In a building-block robot, two sloping ramps carry the controller. This piece joins each ramp to the cross beam at its foot.
- Datum: the centre of the face that lies on the cross beam; x points away from the beam, y up.
- The cross beam offers a socket at the datum: eight-sided mouth 5.8 mm across flats, throat 5.1 mm wide and 1.0 mm long, centred 6.25 mm deep, with 20 degree ramps.
- The ramp beam, 12.2 mm wide and 12.5 mm thick, ends at x 16.2, y 8.4 and rises at 40 degrees. Its stud has an eight-sided root of 5.85 mm, a 4.0 mm neck, and a 5.5 mm head from 7.2 to 7.9 mm.
- Pupils join and part both ends by hand: 20 to 25 N in, up to 40 N out. In use it carries about 3 N.
- Indoor use; moulds may have side cores.
- 40,000 a year.

The piece needs a stud at one end and a springing socket at the other, 40 degrees apart. ABS suits both: it is stiff enough to hold 40 N and tough enough to spring at every joint. It is injection moulded.

The body keeps the beam's section of 12.2 x 12.5 mm, so the ramp runs on without a step. The bend is a plain mitre. On its short side the arm is 10.8 mm long, which holds the 7.9 mm stud and a 1.1 mm back wall.

The end socket's throat is 5.2 mm, 0.1 mm wider than an ordinary one, because the trough round it is stiffer than a free tube. Behind the socket the heel is hollowed to 1.1 mm walls and floor, so that no thick lump sinks in cooling.

In the mould it lies with the socket square to a side core. The parting runs through the stud, which then needs no core of its own.

The model, in build123d:

```python
"""Ramp elbow."""

import functools
import math
from build123d import *

PITCH = 12.5
HALF = PITCH / 2
WIDTH = 12.2
WALL = 1.1
FLOOR = 1.1
DRAFT, BOSS_DRAFT = 0.5, 0.75
SLOPE = math.tan(math.radians(DRAFT))
INSIDE = WIDTH - 2 * WALL
TUBE = 8.2
MOUTH = 5.7
THROAT, END_THROAT, LAND, THROAT_ANGLE = 5.1, 5.2, 1.0, 20
SLIT = 1.0
SIDE_WINDOW, SIDE_ENTRY, STAGGER, CHAMBER = 7.2, 5.4, 2.8, 6.4
FOOT_LENGTH, NECK, HEAD, HEAD_ANGLE = 2.4, 4.0, 5.5, 30
TIGHT = 0.04  # on the diameter
FOOT = MOUTH + 2 * HALF * SLOPE + TIGHT
THROAT_RUN, HEAD_RUN = (1 / math.tan(math.radians(angle)) for angle in (THROAT_ANGLE, HEAD_ANGLE))
SHOULDER = HALF + (LAND + (HEAD - THROAT - TIGHT) * THROAT_RUN) / 2
CATCH = SHOULDER - (HEAD - END_THROAT - TIGHT) / 2 * HEAD_RUN
HEAD_LENGTH = 0.7
LEAD_IN = 0.4
ROOT = 0.3
RAMP_ANGLE, RAMP_HEEL, RAMP_ARM = 40, 6.2, 13.0
RUNNING = 0.1
FROM_X = (Align.MIN, Align.CENTER)
OPEN_FACE = Plane.XY.offset(HALF)


def polar(length, angle):
    return Vector(length * math.cos(math.radians(angle)), length * math.sin(math.radians(angle)))


def octagon(flats):
    with BuildSketch() as shape:
        RegularPolygon(flats / 2, 8, major_radius=False, rotation=22.5)
    return shape.sketch


def throat_outline(throat):
    """The mouth's outline, narrowed only where the tube springs: across the slit."""
    corner = MOUTH / math.sqrt(2)
    long, wide = MOUTH / 2, throat / 2
    half = [(long, corner - long), (corner - wide, wide), (wide - corner, wide), (-long, corner - long)]
    with BuildSketch() as shape:
        Polygon(*half, *[(-x, -y) for x, y in half], align=None)
    return shape.sketch


def drafted(outline, height):
    """Sections for a body that is widest at the parting, z = 0, and keeps its corners sharp up to height on both sides."""
    with BuildSketch() as face:
        add(outline)
        offset(amount=-height * SLOPE, kind=Kind.INTERSECTION)
    return [Pos(0, 0, -height) * face.sketch, outline, Pos(0, 0, height) * face.sketch]


def head_outline(end):
    """Half section of the lead-in at the end of a stud or pin."""
    return [(end - LEAD_IN, HEAD / 2), (end, HEAD / 2 - LEAD_IN), (end, 0)]


@functools.cache
def stud_foot():
    """Eight-sided, with the taper of a socket's mouth and a lead-in."""
    with BuildPart() as part:
        with BuildSketch(Plane.YZ.offset(-ROOT)):
            add(octagon(FOOT + 2 * ROOT * SLOPE))
        extrude(amount=ROOT + FOOT_LENGTH, taper=DRAFT)
        chamfer(part.faces().sort_by(Axis.X)[-1].edges(), ROOT)
    return part.part


@functools.cache
def stud(keyed=True):
    """Along x, on a face at x = 0. The eight-sided foot keys it in steps of 45 degrees; a round one swivels."""
    collar = (MOUTH - 2 * ROOT if keyed else MOUTH) / 2
    neck = [(FOOT_LENGTH + collar - NECK / 2, NECK / 2), (SHOULDER - (HEAD - NECK) / 2 * HEAD_RUN, NECK / 2)]
    with BuildPart() as part:
        with BuildSketch():
            Polygon((-ROOT, 0), (-ROOT, collar), (FOOT_LENGTH, collar), *neck, (SHOULDER, HEAD / 2), *head_outline(SHOULDER + HEAD_LENGTH), align=None)
        revolve(axis=Axis.X)
        if keyed:
            add(stud_foot())
    return part.part


@functools.cache
def half_bore(throat=THROAT):
    """One mouth of a socket, from the middle of the throat up to the face."""
    with BuildPart() as part:
        ramp_top = (LAND + (MOUTH - throat) * THROAT_RUN) / 2
        for z, outline in ((0, throat_outline(throat)), (LAND / 2, throat_outline(throat)), (ramp_top, octagon(MOUTH)), (HALF + ROOT, octagon(MOUTH + 2 * (HALF + ROOT) * SLOPE))):
            with BuildSketch(Plane.XY.offset(z)):
                add(outline)
        loft(ruled=True)
    return part.part


def gap(width, side, start=0.0):
    """Section of a drafted slot from start to the open face (side 1) or the smooth face (side -1)."""
    inner, outer = width / 2 + 0.1 * start / HALF, width / 2 + 0.1
    with BuildSketch() as shape:
        Polygon(*[(side * y, side * z) for y, z in ((-inner, start), (inner, start), (outer, HALF), (-outer, HALF))], align=None)
    return shape.sketch


@functools.cache
def end_socket(back, side_core=True):
    """All that is hollow in an end cell, from its face at x = 0 to its back wall: a trough whose two halves spring apart."""
    with BuildPart() as part:
        with BuildSketch(OPEN_FACE):
            with Locations((WALL, 0)):
                Rectangle(back - WALL, INSIDE, align=FROM_X)
        extrude(amount=-HALF, taper=DRAFT)
        with BuildSketch(Plane.YZ):
            Circle(TUBE / 2)
        extrude(amount=back, mode=Mode.SUBTRACT)
        with Locations((HALF, 0, 0)):
            add(half_bore(END_THROAT), rotation=(0, -90, 0))
        with BuildSketch(Plane.YZ.offset(HALF)):
            add(throat_outline(END_THROAT), rotation=90)
        extrude(amount=CATCH - HALF)
        # the chamber for the head, open to the smooth face
        window_end = back - PITCH * SLOPE
        with BuildSketch(Plane.YZ.offset(CATCH)):
            Circle(CHAMBER / 2)
            Rectangle(2 * MOUTH, MOUTH, align=(Align.CENTER, Align.MIN), mode=Mode.INTERSECT)
            add(gap(CHAMBER, -1))
            add(gap(SIDE_WINDOW, -1, WALL))
        extrude(amount=window_end - CATCH)
        for top, reach in ((CHAMBER / 2 + 0.1, CHAMBER / 2 + 0.1), (0, TUBE / 2)):
            with BuildSketch(Plane.XZ):
                Polygon((window_end, -HALF), (window_end, top), (window_end - 2 * SLOPE * (HALF + top), top), align=None)
            extrude(amount=reach, both=True, mode=Mode.SUBTRACT)
        # the slit, and the way in from the side past two lips; without a side core the lips are staggered instead
        land = HALF - LAND / 2
        gaps = [(gap(SLIT, 1), -ROOT, window_end - 2 * PITCH * SLOPE)]
        if side_core:
            gaps += [(gap(SIDE_WINDOW, -1, MOUTH / 2), -ROOT, CATCH), (gap(SIDE_ENTRY, -1), -ROOT, land - 1.5 * WALL), (gap(END_THROAT, -1), -ROOT, CATCH)]
        else:
            gaps += [(gap(SLIT, -1), -ROOT, CATCH)]
            for side, width, start, end in ((-1, MOUTH + 0.2, -ROOT, STAGGER), (1, MOUTH + 0.2, STAGGER + 0.05, land), (1, END_THROAT, land - ROOT, CATCH), (-1, CHAMBER - RUNNING, CATCH, CATCH + WALL)):
                with BuildSketch():
                    with Locations((start, 0)):
                        Rectangle(end - start, width, align=FROM_X)
                extrude(amount=side * HALF, taper=-BOSS_DRAFT)
        for outline, start, end in gaps:
            with BuildSketch(Plane.YZ.offset(start)):
                add(outline)
            extrude(amount=end - start)
    return part.part


def elbow_mouth(angle, heel, arm):
    """An elbow's socket face, with x pointing into it."""
    return Location(Vector(heel, 0) + polar(arm, angle), angle + 180)


angle = RAMP_ANGLE
heel = RAMP_HEEL
arm = RAMP_ARM

mitre = WIDTH / 2 * math.tan(math.radians(angle / 2))
mouth, side = elbow_mouth(angle, heel, arm), polar(WIDTH / 2, angle + 90)
with BuildPart() as part:
    with BuildSketch(mode=Mode.PRIVATE) as outline:
        Polygon((0, -WIDTH / 2), (heel + mitre, -WIDTH / 2), mouth.position - side, mouth.position + side, (heel - mitre, WIDTH / 2), (0, WIDTH / 2), align=None)
    loft(drafted(outline.sketch, HALF), ruled=True)
    with Locations(mouth):
        add(end_socket(arm - mitre - WALL), mode=Mode.SUBTRACT)
    with BuildSketch(OPEN_FACE):
        add(outline.sketch)
        offset(amount=-WALL, kind=Kind.INTERSECTION)
        with Locations(mouth):
            Rectangle(arm - mitre, 2 * WIDTH, align=FROM_X, mode=Mode.SUBTRACT)
    extrude(amount=FLOOR - PITCH, taper=DRAFT, mode=Mode.SUBTRACT)
    add(stud(), rotation=(0, 0, 180))

result = part.part
```
